Children fill a toy's water tank through a tube in its rump and must not lose the stopper. The tube's mouth, 6.4 mm in bore and 8.9 mm outside, lies level with the skin; take it as datum. A mist outlet, 10 mm across, comes through a 12.5 mm hole in the skin 13.9 mm below the tube's axis, and the gap round it must be sealed against splashes.

The skin is split through both openings and closes round whatever lies there. Behind the lower hole there is free depth from 4.6 to 6.3 mm inward, with 7.4 mm of height above the outlet's axis. Mist draws the tank down, so air must get in, but a 35 mm head of water, the most in any position, must not run out. 100,000 a year.

Stopper, tether and outlet seal all want the same soft, water-safe rubber, so they are one silicone pressing.

The stem is 6.9 mm across and 4.5 mm long, 0.5 mm over the tube's bore. It is cored to 3.4 mm so that it gives way to a child's push. A cap 10.4 mm across stops it at the mouth.

A vent of 0.5 mm goes through the cap. Surface tension holds 4 × 0.072 / 0.0005 = 576 Pa there, or 59 mm of water, against a head of 35 mm.

A strap loops to one side, where a finger can pull it, and joins a 13 mm grommet. The skin squeezes the grommet by 0.25 mm all round, and its 9.8 mm bore grips the outlet. Inside, a flange 1.3 mm thick is trapped when the skin closes. It is 18 mm wide but only 13.4 mm high, because a round one would foul the wall below the filler.

CAD program (build123d, mm):

```python
"""Filler plug. A strap, by which it is also pulled, ties it to a grommet, which seals the nozzle in the rump and is trapped there by its flange.

The pinhole in its cap lets air follow the mist into the tank, and is too fine for water to run out."""

import math
from build123d import *

DRAFT = 0.7
PLAY = 0.2
TANK_Y = (62, 71.6)
NOZZLE_Z = 47.3
NOZZLE_D = 10
NOZZLE_PAD = (18.2, 2.6)
FILLER_Z = 61.2
RUMP_Y = 83.6
PLUG_STEM, PLUG_CAP, PLUG_CORE, VENT_D = (6.9, 4.5), (10.4, 2), 3.4, 0.5
PLUG_STRAP = 5
GROMMET_D = 13
GROMMET_FLANGE = (18, 1.3)
DISC_THICK = 0.6
GASKET_FITTED = 1.25


def tand(angle):
    return math.tan(math.radians(angle))


def peg(at, d, z0, z1, draft=DRAFT):
    """A round peg or hole of diameter d at z0; it narrows toward z1 by the draft."""
    foot, length = Plane((*at, z0), x_dir=(1, 0, 0), z_dir=(0, 0, z1 - z0)), abs(z1 - z0)
    return Solid.make_cone(d / 2, d / 2 - length * tand(draft), length, foot) if draft else Solid.make_cylinder(d / 2, length, foot)


def cut(*shapes):
    add(list(shapes), mode=Mode.SUBTRACT)


NOZZLE_Y = TANK_Y[1] + 2 * GASKET_FITTED + DISC_THICK
GROMMET_Y = NOZZLE_Y + NOZZLE_PAD[1] + 0.1  # the inner face of its flange

(stem, length), (cap, thick), (flange, deep) = PLUG_STEM, PLUG_CAP, GROMMET_FLANGE
apart, foot = FILLER_Z - NOZZLE_Z, GROMMET_Y - RUMP_Y
with BuildPart() as plug:
    add(peg((0, 0), stem, 0, -length, 0))
    chamfer(plug.faces().sort_by(Axis.Z)[0].edges(), 0.6)
    with BuildSketch():
        with Locations((0, -apart / 2)):
            SlotCenterToCenter(9, apart + PLUG_STRAP)
            SlotCenterToCenter(9, apart - PLUG_STRAP, mode=Mode.SUBTRACT)
            Rectangle(20, 30, align=(Align.MAX, Align.CENTER), mode=Mode.SUBTRACT)
        Circle(cap / 2)
    extrude(amount=thick)
    add(peg((0, -apart), GROMMET_D, foot, thick, 0))
    with BuildSketch(Plane.XY.offset(foot)):
        with Locations((0, -apart)):
            SlotOverall(flange, GROMMET_D + 0.4)
    extrude(amount=deep)
    cut(peg((0, -apart), NOZZLE_D - PLAY, foot, thick, 0), peg((0, 0), PLUG_CORE, -length, 0, 0), peg((0, 0), VENT_D, -1, thick, 0))

result = plug.part
```
